- Two posts, 24 mm apart, hold a plastic eye that guides the cables behind a robot's shoulder.
- Datum: the face of the cast iron pad that the post stands on.
- Pad: 46 mm across, with an M8 thread 27 mm deep for each post, square to the face.
- Eye: a plate 12 mm thick with a 6.6 mm hole for each post. Its near face lies 100 mm from the pad.
- Load per post: 60 N sideways, 106 mm from the pad, as the cables swing.
- It must tighten with a common tool once the pad is in place on the robot.
- Coolant spray and grit.
- 600 a year.

At 600 a year a slim round post is a job for a bar lathe. Free-cutting steel turns fast and is strong enough here; zinc plating guards it against the coolant.

I use bright bar of 12.7 mm as it comes, so the outside needs no cut. The load makes 60 × 106 = 6.4 N m at the foot, and on the body's section modulus of 201 mm³ that is 32 MPa.

An M8 stud 14 mm long screws into the pad. An undercut, 6.2 mm across and 2.5 long, lets the shoulder sit flat, so that the shoulder and not the thread takes the bending. That holds only while the stud pulls the shoulder down. The undercut has just 23.4 mm³: on a loose post it would see 272 MPa at each swing of the cables, and crack in time. The shoulder bears on a ring 12.7 mm outside and 8 mm inside, which stays shut under 6.4 N m if the stud pulls with more than 2.9 kN. So tighten the post to 10 N m, with thread lock: at a usual torque factor of 0.2 that gives 10 / (0.2 × 0.008) = 6250 N, or 207 MPa of tension in the undercut, which the cold-drawn bar stands. The body is 100 mm long and sets the eye's place. Its end has an M6 thread 14 mm deep for the eye's screw. Two flats, 11 mm apart and 12 long, take an open spanner at that end, where there is room.

The model, in build123d:

```python
"""Harness post."""

import math
from functools import cache
from typing import NamedTuple
from build123d import *

PITCH = {3: 0.5, 4: 0.7, 5: 0.8, 6: 1, 8: 1.25, 10: 1.5, 12: 1.75, 16: 2}
TAP_DRILL = {3: 2.5, 4: 3.3, 5: 4.2, 6: 5, 8: 6.8, 10: 8.5, 12: 10.2, 16: 14}
LEAD = 0.5
POST_D = 12.7
POST_LENGTH = 100
POST_M = 8
X, Y, Z = Vector(1, 0, 0), Vector(0, 1, 0), Vector(0, 0, 1)
CUT = Mode.SUBTRACT


def slope(angle):
    return math.tan(math.radians(angle))


def facing(origin, out, x=None):
    """A plane at origin that looks along out."""
    return Plane(origin, x_dir=x or (Y if abs(Vector(out).X) > 0.9 else X), z_dir=out)


def spun(profile, plane=Plane.XY):
    """The solid of a closed profile of (diameter, z) about the plane's axis."""
    return plane.location * Solid.revolve(Face(Wire.make_polygon([(d / 2, 0, z) for d, z in profile])), 360, Axis.Z)


def turned(profile, plane=Plane.XY, mode=Mode.ADD):
    add(spun(profile, plane), mode=mode)


def block(x, y, z, mode=Mode.ADD):
    add(Solid.make_box(*(abs(b - a) for a, b in (x, y, z)), Plane((min(x), min(y), min(z)))), mode=mode)


def both(width):
    return -width / 2, width / 2


class Holes(NamedTuple):
    """A group of like holes. They start at points and run against out."""
    points: list
    out: Vector
    d: float
    depth: float
    pitch: float = 0
    through: bool = False
    head: tuple = ()  # counterbore: diameter, depth; a depth of 0 makes a countersink

    @property
    def drill(self):
        return self.d if not self.pitch else TAP_DRILL[self.d] if self.pitch == PITCH.get(self.d) else self.d - self.pitch

    @property
    def drilled(self):
        return self.depth + (0 if self.through else 3 * self.pitch)

    def at(self, lift=0):
        return [facing(Vector(p) + self.out * lift, self.out).location for p in self.points]

    def threads(self):
        return [{"male": False, "d": self.d, "pitch": self.pitch, "from": list(p), "to": list(Vector(p) - self.out * self.depth)} for p in self.points]


def tapped(points, out, m, depth, through=False, pitch=None):
    return Holes(points, out, m, depth, pitch or PITCH[m], through)


def drill(*groups):
    """Cuts groups of holes; a blind one ends in the point of a 140 degree drill."""
    for h in groups:
        top = [(0, 0), (h.d, 0)] if not h.head else [(0, 0), (h.head[0], 0), (h.head[0], -h.head[1]), (h.d, -h.head[1])] if h.head[1] else [(0, 0), (h.head[0], 0), (h.d, (h.d - h.head[0]) / 2)]
        end = [(0, -h.depth)] if h.through else [(h.drill, -h.depth), (h.drill, -h.drilled)] * bool(h.pitch) + [(0, -h.drilled - h.drill / 2 * slope(20))]
        cutter = spun([*top, (h.d, -h.depth), *end])
        add([at * cutter for at in h.at()], mode=CUT)


POST_STUD, POST_RELIEF, POST_FLATS = 14, (6.2, 2.5), (11, 12)
POST_HOLES = {"eye": tapped([Vector(0, 0, POST_LENGTH)], Z, 6, 14)}


def post_profile():
    return [(POST_M - 2, -POST_STUD), (POST_M, 1 - POST_STUD), (POST_M, -POST_RELIEF[1]), (POST_RELIEF[0], -POST_RELIEF[1]), (POST_RELIEF[0], 0), (POST_D, 0), (POST_D, POST_LENGTH - LEAD), (POST_D - 2 * LEAD, POST_LENGTH)]


@cache
def make_harness_post():
    with BuildPart() as part:
        turned([(0, -POST_STUD), *post_profile(), (0, POST_LENGTH)])
        for way in (1, -1):
            block((way * POST_FLATS[0] / 2, way * POST_D), both(POST_D), (POST_LENGTH - POST_FLATS[1], POST_LENGTH), CUT)
        drill(*POST_HOLES.values())
    return part.part


result = make_harness_post()
```
